Design the rear trim of a conveyor cutting table, 200 a year. Datum: centreline, outer end face, floor.

It closes the end from z = 643.5 to 850, with sides at x = ±1,090 and 80 mm corners, and meets side covers 250 mm in. It rests on a band, with M5 screws at x = ±1,034, 228 mm in.

A belt roller, 1,760 mm long and 175 mm over its flanges, lies 110 mm in at z = 781 and can move 24 mm outward. Frame beams end 25 mm in, at |x| = 880 to 955, up to z = 730.

From outside, fitters reach 16 mm hexagon heads at x = ±978, z = 702. Stop switches for 22 mm holes sit at ±975, z = 775. M6 screws at ±971, z = 841 each press inward with 560 N. A 3 mm corner plate fits inside the top edge beyond |x| = 905.

At full travel the roller's flange reaches 24 + 87.5 - 110 = 1.5 mm past the end face, so the wall must be open there. The notch has its sill at z = 700, 1,760 mm wide, and opens to 1,810 mm at the top. Level with the roller's axis that leaves 13.5 mm at each side.

The piece is 1.5 mm DC01, laser-cut, flanged, rolled at the corners and powder-coated. A 31 mm lip stiffens the sill, and another the lower edge, notched round the frame beams. Side feet, 70 mm wide, take the M5 screws.

Holes of 25 mm let a socket on to the 16 mm heads. The switches get 22.5 mm holes. The M6 screws bear on the sheet 9 mm below its top edge, where the corner plate backs it against their 560 N.

The part in CadQuery (millimetres):

```python
"""Rear surround. The origin is the table's middle at floor level: the outer end face lies at y = -1870, and +y runs inward."""

import math
import cadquery as cq

BACK = (0, 1, 0)
SIDES = (1, -1)
WIDTH, LENGTH, CORNER_R = 2180, 3740, 80
SHEET, BEND_R = 1.5, 3
BEND = SHEET + BEND_R
SIDE_X, END_Y, SEAM_Y = WIDTH / 2, LENGTH / 2, 1620
TRIM_TOP = 850
TRIM_LIP = 31
TRIM_FOOT = 70
NOTCH_Z, NOTCH_SILL, NOTCH_MOUTH = 700, 880, 905
CAP_T = 3
DUST_X = 971
BAND_BAR = (120, 24, 12)
FRAME_IN, FRAME_W, FRAME_L = 880, 75, 3690  # inner face, width and length of the long tubes
FRAME_OUT = FRAME_IN + FRAME_W
OUTRIGGER_TOP = 642
COVER_SCREW_X, COVER_SCREW_Y = 1034, 22
TRIM_Z = OUTRIGGER_TOP + SHEET
DRAW_X = 978
DRAW_Z = 702
REAR_STOP_AT = (975, 775)
PANEL_HOLE = 22.5
M5_CLEARANCE, M6_CLEARANCE = 5.5, 6.6


def span(size, middle=0):
    return middle - size / 2, middle + size / 2


def block(x, y, z):
    return cq.Workplane(origin=(sum(x) / 2, sum(y) / 2, sum(z) / 2)).box(
        abs(x[1] - x[0]), abs(y[1] - y[0]), abs(z[1] - z[0])
    )


def flange(a, b, out, up, height, t=SHEET, r=BEND_R):
    """A square bend and its leg. a to b: where the sheet's outer face ends, running out; the leg rises up."""
    a, b, out = cq.Vector(a), cq.Vector(b), cq.Vector(out)
    normal = out.cross(cq.Vector(up))
    outer, k = r + t, math.sqrt(0.5)
    return (
        cq.Workplane(cq.Plane(origin=a, xDir=out, normal=normal))
        .moveTo(0, 0)
        .threePointArc((outer * k, outer - outer * k), (outer, outer))
        .lineTo(outer, height)
        .lineTo(r, height)
        .lineTo(r, outer)
        .threePointArc((r * k, outer - r * k), (0, t))
        .close()
        .extrude((b - a).dot(normal))
    )


def end_wall(z):
    """Sheet across the end, rolled round both corners as far as the seams."""
    outer, inner = (
        block(span(WIDTH - 2 * inset), (inset - END_Y, -SEAM_Y), z)
        .edges("|Z and <Y")
        .fillet(CORNER_R - inset)
        for inset in (0, SHEET)
    )
    return outer.cut(inner)


def end_flange(body, z, way, width, half=SIDE_X - CORNER_R - 5):
    """Turns the wall's edge at z inward, between reliefs."""
    y, root = -END_Y, z - way * BEND
    relief = block(span(2 * (half + 2)), (y, y + SHEET), (root, z))
    return body.cut(relief).union(flange((-half, y, root), (half, y, root), (0, 0, way), BACK, width))


def leg_flanges(body, z, way, width):
    start, root = CORNER_R + 5 - END_Y, z - way * BEND
    for s in SIDES:
        x = s * SIDE_X
        body = body.cut(block((x, x - s * SHEET), (start - 2, -SEAM_Y), (root, z)))
        body = body.union(flange((x, start, root), (x, -SEAM_Y, root), (0, 0, way), (-s, 0, 0), width))
    return body


def end_holes(d, x, z):
    """A pair of holes through the end wall."""
    return (
        cq.Workplane("XZ", origin=(0, -END_Y, 0))
        .pushPoints([(s * x, z) for s in SIDES])
        .circle(d / 2)
        .extrude(-SHEET)
    )


notch = (
    cq.Workplane("XZ", origin=(0, -END_Y, 0))
    .polyline([(-NOTCH_SILL, NOTCH_Z), (NOTCH_SILL, NOTCH_Z), (NOTCH_MOUTH, TRIM_TOP), (-NOTCH_MOUTH, TRIM_TOP)])
    .close()
    .extrude(-SHEET)
)

trim = end_wall((TRIM_Z, TRIM_TOP)).cut(notch)
trim = end_flange(trim, NOTCH_Z, 1, TRIM_LIP, NOTCH_SILL - 4)
trim = end_flange(trim, TRIM_Z, -1, TRIM_LIP)
for s in SIDES:  # round the side beams' ends
    trim = trim.cut(block((s * (FRAME_IN - 2), s * (FRAME_OUT + 2)), span(FRAME_L + 4), (TRIM_Z, TRIM_Z + SHEET)))
trim = leg_flanges(trim, TRIM_Z, -1, TRIM_FOOT)

trim_screw_holes = (
    cq.Workplane(origin=(0, 0, TRIM_Z))
    .pushPoints([(s * COVER_SCREW_X, -SEAM_Y - COVER_SCREW_Y) for s in SIDES])
    .circle(M5_CLEARANCE / 2)
    .extrude(SHEET)
)

trim = (
    trim.cut(trim_screw_holes)
    .cut(end_holes(25, DRAW_X, DRAW_Z))  # the running felt is tensioned and tracked through these
    .cut(end_holes(PANEL_HOLE, *REAR_STOP_AT))
    .cut(end_holes(M6_CLEARANCE, DUST_X, TRIM_TOP - CAP_T - BAND_BAR[2] / 2))
)

result = trim
```
